- Job: back up a vertical steel rack, so that its pinion cannot push it out of mesh. The rack lifts a small security shutter.
- Datum: a sheet-metal wall is x = 0. y = 0 is the rack's centreline, z = 0 the pinion's axis.
- Rack: module 1, 10 mm wide, back at x 6.0, sliding 140 mm. Its top is at z 15 when shut.
- The rack is screwed to a plate whose guides allow it 0.3 mm toward or away from the wall. When shut, they hold it only from z -297 to -175.
- The open shutter plate reaches z -35, close to the wall. A motor bracket begins at y 17.
- Fixing: two M4 studs at y -14, z 25 and 41.
- Drive force: up to 50 N, pressure angle 20°.
- Runs dry; 100 a year.

The teeth push the rack toward the wall with 50 x tan 20° = 18 N, and the guides are far below. Their play alone allows 0.6 / 122 x 175 + 0.3 = 1.2 mm at the pinion, over half of the 2 mm tooth depth. The support therefore belongs directly opposite the pinion.

A piece of 6 mm acetal strip, milled to thickness, sawn and drilled, slides dry on steel. Its thickness is the one size that counts: 5.7 mm. The rack then just touches it when the plate lies against the inner side of its guides, and mesh loss at the pad stays near 0.3 mm.

The pad spans z -15 to 49 and y -21 to 9. Its lower end stays 20 mm above the open shutter, and its side 8 mm from the bracket. With the shutter shut, 30 mm of rack still lies on it. The 4.5 mm stud holes sit to one side, so the nuts stay about 5 mm clear of the moving rack.

CAD program (build123d, mm):

```python
"""Rack pad. It backs the shutter's rack opposite the pinion, and keeps the teeth in mesh.

Here the rack's centreline is y = 176 and the pinion's axis z = 965; the brief counts both from 0.
"""

import math
from build123d import *

STOUT = 2
SHUTTER_W = 175
SHUTTER_GAP = 4
SHUTTER_GUIDE_Y = 100
RACK_PAD_Y, RACK_PAD_Z, RACK_PAD_STUDS = (155, 185), (950, 1014), [(162, z) for z in (990, 1006)]  # the shut rack slides in under the studs
X, Y, Z = Vector(1, 0, 0), Vector(0, 1, 0), Vector(0, 0, 1)
AXES = {"X": X, "Y": Y, "Z": Z}
ADD = Mode.ADD
CUT = Mode.SUBTRACT


def across(axis, level):
    """The sketch plane square to an axis. Its coordinates are (y, z), (x, z) or (x, y)."""
    return {"X": Plane.YZ.offset(level), "Y": Plane.XZ.offset(-level), "Z": Plane.XY.offset(level)}[axis]


def on(axis, level, points):
    return [across(axis, level).from_local_coords(tuple(p)) for p in points]


def span(u0, u1, v0, v1, r=0):
    return [(u0, v0, r), (u1, v0, r), (u1, v1, r), (u0, v1, r)]


def outline(corners):
    """A face from corners (u, v) or (u, v, radius)."""
    points, stops = [Vector(*c[:2]) for c in corners], []
    for k, (p, c) in enumerate(zip(points, corners)):
        a, b = (points[k - 1] - p).normalized(), (points[(k + 1) % len(points)] - p).normalized()
        r, half = sum(c[2:]), math.radians(a.get_angle(b)) / 2
        stops.append([p + a * (r / math.tan(half)), p + (a + b).normalized() * (r / math.sin(half) - r), p + b * (r / math.tan(half))] if r else [p])
    edges = []
    for here, ahead in zip(stops, stops[1:] + stops[:1]):
        if len(here) == 3:
            edges.append(Edge.make_three_point_arc(*here))
        if (ahead[0] - here[-1]).length > 1e-6:
            edges.append(Edge.make_line(here[-1], ahead[0]))
    return Face(Wire(edges))


def prism(axis, shape, start, end, mode=ADD):
    """Extrudes corners or a sketch along an axis."""
    extrude(across(axis, start) * (outline(shape) if isinstance(shape, list) else shape), amount=end - start, dir=AXES[axis], mode=mode)


def rounds(axis, points, d, start, end, mode=ADD):
    add([Solid.make_cylinder(d / 2, abs(end - start), Plane(p, z_dir=AXES[axis])) for p in on(axis, min(start, end), points)], mode=mode)


def holes(axis, points, d, start, end):
    rounds(axis, points, d, start, end, CUT)


SHUTTER_GROOVE = (SHUTTER_GAP - 0.3, SHUTTER_GAP + STOUT + 0.3, SHUTTER_GUIDE_Y - SHUTTER_W / 2 - 0.4)
RACK_PAD_T = SHUTTER_GROOVE[0] + STOUT  # the rack lies on it when the shutter lies on its guides' inner lips

with BuildPart() as part:
    prism("X", span(*RACK_PAD_Y, *RACK_PAD_Z), 0, RACK_PAD_T)
    holes("X", RACK_PAD_STUDS, 4.5, 0, RACK_PAD_T)

result = part.part
```
